Design the cap that closes a hollow servo motor, steadies its shaft and carries its encoder. Each robot has two such motors, so 1,200 caps a year. Heights count from the motor housing's end face.

- Housing: 89 mm outside, 76.06 bore; six M3 tie screws on an 82.5 circle, the first at 30°.
- Shaft bearing 45 x 58 x 7, from −2 to +5. Its outer ring must slide, pushed by a wave washer of 52 bore that needs 2 mm of height and gives about 40 N.
- Encoder: body 58 across, to be centred; its flange lies at +11, with two M3 on a 67 circle at 0° and 180°. Its hub, 48 across, reaches down to the bearing.
- The motor's live end winding reaches up to −5, inside the housing's bore.
- The winding's socket, 11.6 across, rises at −120°, 37 from the axis.
- On one motor, two 2 mm panel feet lie under the tie screws at 90° and 270°.

The shaft turns at up to 6,000 rpm, dry.

Everything here is centred on one axis, so I turn the cap from 6061 tube. A 76 mm spigot, 3 mm long, centres it in the housing and ends 2 mm short of the winding. The bearing seat is bored to 58.02 mm so that the outer ring slides. It ends at +7, which leaves the washer exactly its 2 mm over the bearing. The washer bears on a lip with a 52 mm opening, wide enough for the encoder's hub.

The cap is 11 mm thick. A recess 58 mm across and 2 mm deep in its top centres the encoder, and two through threads hold it. The tie screws pass through 3.4 mm holes.

A 12 mm notch lets the socket out between two tie screws. It stops 31 mm from the axis, so 2 mm of wall remains round the bearing. The surface stays bare: the motor runs dry, and a usual 10 µm film of anodising would narrow the bearing seat by about 0.01 mm, half of the ring's play.

The model, in OpenSCAD:

```openscad
// End cap.

$fn = 180;

LEAD_IN = 0.5;
PILOT = 2;  // depth of the encoder's recess
HOUSING_D = 89;
TIE_PCD = 82.5;
STATOR_D = 76;
BEARING_6809 = [45, 58, 7];
WAVE_WASHER = [52, 57.6, 0.5];
WAVE_FITTED = 2;
CAP_T = 11;
CAP_NOTCH = 12;
CAP_NOTCH_R = 31;
SOCKET_ANGLE = -120;
ENCODER_D = 58;
ENCODER_PCD = 67;
ENCODER_THREAD = 3;
CLEAR = 3.4;  // M3
SPIGOT = 3;
C = LEAD_IN;
eps = 0.01;

module circle_of(pcd, count, start = 0)
    for (k = [0 : count - 1])
        rotate(start + 360 * k / count)
            translate([pcd / 2, 0, 0])
                children();

module through_hole(d)
    translate([0, 0, -SPIGOT - eps])
        cylinder(d = d, h = CAP_T + SPIGOT + 2 * eps);

// The bearing slides in its seat, against a wave washer; the recess on top centres the encoder.
module end_cap_outline() {
    r = HOUSING_D / 2;
    spigot = STATOR_D / 2;
    seat_r = BEARING_6809[1] / 2 + 0.01;
    recess = ENCODER_D / 2;
    shoulder = BEARING_6809[2] - 2 + WAVE_FITTED;
    way = WAVE_WASHER[0] / 2;

    polygon([
        // outside, from below
        [spigot - C, -SPIGOT],
        [spigot, C - SPIGOT],
        [spigot, 0],
        [r, 0],
        [r, CAP_T - C],
        [r - C, CAP_T],
        // inside, from above
        [recess + C, CAP_T],
        [recess, CAP_T - C],
        [recess, CAP_T - PILOT],
        [way, CAP_T - PILOT],
        [way, shoulder],
        [seat_r, shoulder],
        [seat_r, C - SPIGOT],
        [seat_r + C, -SPIGOT]
    ]);
}

// notch for the stator's socket
module socket_notch() {
    inner = CAP_NOTCH_R + CAP_NOTCH / 2;
    outer = HOUSING_D - inner;

    rotate(SOCKET_ANGLE)
        translate([0, 0, -SPIGOT - eps])
            linear_extrude(CAP_T + SPIGOT + 2 * eps)
                hull()
                    for (x = [inner, outer])
                        translate([x, 0])
                            circle(d = CAP_NOTCH);
}

difference() {
    rotate_extrude()
        end_cap_outline();

    // tie screws
    circle_of(TIE_PCD, 6, 30)
        through_hole(CLEAR);

    // encoder
    circle_of(ENCODER_PCD, 2)
        through_hole(ENCODER_THREAD);

    socket_notch();
}
```
